A bench gel analyser needs a wall between its electronics (left) and its staining bay, with a shelf for the staining chamber, 400 a year; hoses in the bay may leak reagents. In mm (x from mid-width, y rearward, 257 at the back wall's inner face, z from the bench) the wall stands at x 176 on a floor at z 16.5, M3 at (188,-180/-60/225), meets the back wall with M4 at (189,257,36.5/130), and stops front-cover ribs (y -180/-125/-75) at z 154 under a 50 N hand; it holds a pump (y 90, z 118) and selector (175,110), with 30 mm motors between M3 points 56 apart, and a 14 mm grommet (22,120). The shelf, top at z 160, rests on posts at (352,-30/105), takes M3 for chamber (192/352,-13/17), dryer (232/312,84) and cover (348,50), and lets the chamber's body (204 to 340, -17.5 to 33) hang through.

Leaks must stay on the right, so wall, foot, shelf and rear flange are cut and folded from one 1.5 mm galvanised sheet. The sheet alone would let a puddle on the floor get past: the wall ends 7 mm short of the chassis front (inner face at y -207) and, below z 26, 7 mm short of the back wall, and a bare foot doesn't seal. So the wall is lowered onto a bead of neutral-cure silicone sealant (the acetic kind corrodes zinc), laid on the floor under the whole length of the foot, and more of it, joined to the bead, fills both gaps from the floor up to z 26. A wall taken out for repair has to be cut free and sealed afresh. The pump and selector sit on the wet face, and only their motors pass through, in 31 mm holes. The M3 threads are drawn collars, 2.8 mm long where plain sheet gives 1.5. They point to the dry side and down from the shelf, so everything mounted lies flat.

The shelf reaches 182 mm out from the wall, which is why its far edge stands on the posts. Its opening clears the chamber by 1.5 mm at the ends and leaves only 19 mm of sheet in front. That strip hardly bends, because the chamber's screws lie about 15 mm from the wall on one side and in line with the posts on the other. The back-wall screws come from outside, where no spanner reaches the inner side, so the rear flange has 5.4 mm holes for press-in M4 nuts.

The part in build123d (millimetres):

```python
"""Partition."""

from math import radians, tan
from build123d import *

BACK = 260
DRAFT = 1
T = 1.5
COLLAR_H = 1.3
FOOT = 15
FLOOR = FOOT + T
BASE_BACK = BACK - T
LEDGE = 160
LUG_Y = 50
PARTITION_X = 176
PARTITION_TOP = 154
MIGRATION_LUGS, FRONT_LUGS, SLOT_LUGS = ([(x, LUG_Y) for x in xs] for xs in ((-340, -100), (-40, 60, 155), (348,)))
PARTITION_SCREWS = [(PARTITION_X + 12, y) for y in (-180, -60, 225)]
PILLARS = [(352, -30), (352, 105)]
FLUSH_SCREWS = [(189, 36.5), (189, 130)]
STAIN_X, STAIN_Y = 272, -3
STAIN = Plane((STAIN_X, STAIN_Y, 0))
HEAD_BACK = 33
HOLDER_EYE = (5, 175)
BRACKET_HOLES = [(80, -15), (80, 15)]
CHAMBER_SCREWS = [(s * x, HOLDER_EYE[0] + y) for s in (-1, 1) for x, y in BRACKET_HOLES]
AIR_IN = (0, 177)
PUMP = (90, 118)
SELECTOR = (175, 110)
GROMMET = (22, 120)
DRYER = (STAIN_X + AIR_IN[0], 84)
UNIT_HOLES = [(-28, 0), (28, 0)]
DRYER_HOLES = [(-40, 0), (40, 0)]
UNIT_SCREWS = [(c[0] + x, c[1] + y) for c in (PUMP, SELECTOR) for x, y in UNIT_HOLES]
SHELF_SCREWS = [(STAIN_X + x, STAIN_Y + y) for x, y in CHAMBER_SCREWS] + [(DRYER[0] + x, DRYER[1] + y) for x, y in DRYER_HOLES]
CUT = Mode.SUBTRACT
XY, SIDE, FACE = Plane.XY, Plane.YZ, Plane.XZ  # heights along +z, +x and -y


def lean(height, angle=DRAFT):
    return abs(height) * tan(radians(angle))


def block(x0, x1, y0, y1, z0, z1, taper=0, r=0, mode=Mode.ADD, plane=XY):
    """A block that narrows by taper on its way from z0 to z1."""
    ends = []
    for z, less in ((z0, 0), (z1, lean(z1 - z0, taper))):
        with BuildSketch(plane.offset(z)) as s, Locations(((x0 + x1) / 2, (y0 + y1) / 2)):
            Rectangle(abs(x1 - x0) - 2 * less, abs(y1 - y0) - 2 * less)
            if r:
                fillet(s.vertices(), r - less)
        ends.append(s.sketch)
    loft(ends, ruled=True, mode=mode)


def posts(spots, d, z0, z1, taper=0, mode=Mode.ADD, plane=XY):
    """Round posts that narrow by taper on their way from z0 to z1."""
    with Locations(*seats(plane, spots, z0, z1 < z0)):
        low = (Align.CENTER, Align.CENTER, Align.MIN)
        if taper:
            Cone(d / 2, d / 2 - lean(z1 - z0, taper), abs(z1 - z0), align=low, mode=mode)
        else:
            Cylinder(d / 2, abs(z1 - z0), align=low, mode=mode)


def holes(spots, d, z0, z1, plane=XY, taper=0):
    posts(spots, d, z0, z1, taper, CUT, plane)


def bent(plane, line, z0, z1, r=T, t=T):
    """Sheet bent along a middle line, with inside radius r."""
    ways = [(Vector(b) - Vector(a)).normalized() for a, b in zip(line, line[1:])]
    turns = list(zip(map(Vector, line), ways[:1] + ways, ways + ways[-1:]))
    corners = [(at + Vector(0, 0, side * t / 2).cross(a + b) / (1 + a.dot(b)), side * a.cross(b).Z) for side in (-1, 1) for at, a, b in turns[::-side]]
    with BuildSketch(plane.offset(z0)) as s:
        Polygon(*(corner for corner, _ in corners), align=None)
        for corner, inside in corners:
            if inside:
                fillet(s.vertices().sort_by_distance(corner)[0], r if inside > 0 else r + t)
    extrude(s.sketch, z1 - z0, dir=plane.z_dir)


def collars(spots, z, way=1, plane=XY):
    """Drawn collars, tapped M3, on the sheet's face at z."""
    posts(spots, 3 + T, z, z + way * COLLAR_H, plane=plane)
    holes(spots, 3, z - way * T, z + way * COLLAR_H, plane)


def seats(plane, spots, z=0, flipped=False):
    return [plane.location * Pos(x, y, z) * Rot(180 * flipped, 0, 0) for x, y in spots]


x, back = PARTITION_X + T / 2, BASE_BACK - 1.5 * T
with BuildPart() as p:
    block(PARTITION_X, PARTITION_X + T, -200, back - 6, 25, PARTITION_TOP)
    bent(FACE, [(x + 18, FLOOR + T / 2), (x, FLOOR + T / 2), (x, 30)], 6 - back, 200)  # foot, bedded in silicone that also fills the gaps at its ends up to z 26
    bent(FACE, [(x, 140), (x, LEDGE - T / 2), (360, LEDGE - T / 2)], -122, 38)
    bent(XY, [(x, back - 10), (x, back), (x + 21, back)], 26, 142)
    block(-69.5, 69.5, -16, HEAD_BACK + 3.5, LEDGE - T, LEDGE, mode=CUT, plane=STAIN)
    collars(SHELF_SCREWS + SLOT_LUGS, LEDGE - T, -1)
    collars(UNIT_SCREWS, PARTITION_X, -1, SIDE)
    holes(PARTITION_SCREWS + PILLARS, 3.4, FLOOR, LEDGE)
    for spots, d in (([PUMP, SELECTOR], 31), ([GROMMET], 14)):
        holes(spots, d, x - T, x + T, SIDE)
    holes(FLUSH_SCREWS, 5.4, -back - T, -back + T, FACE)

result = p.part
```
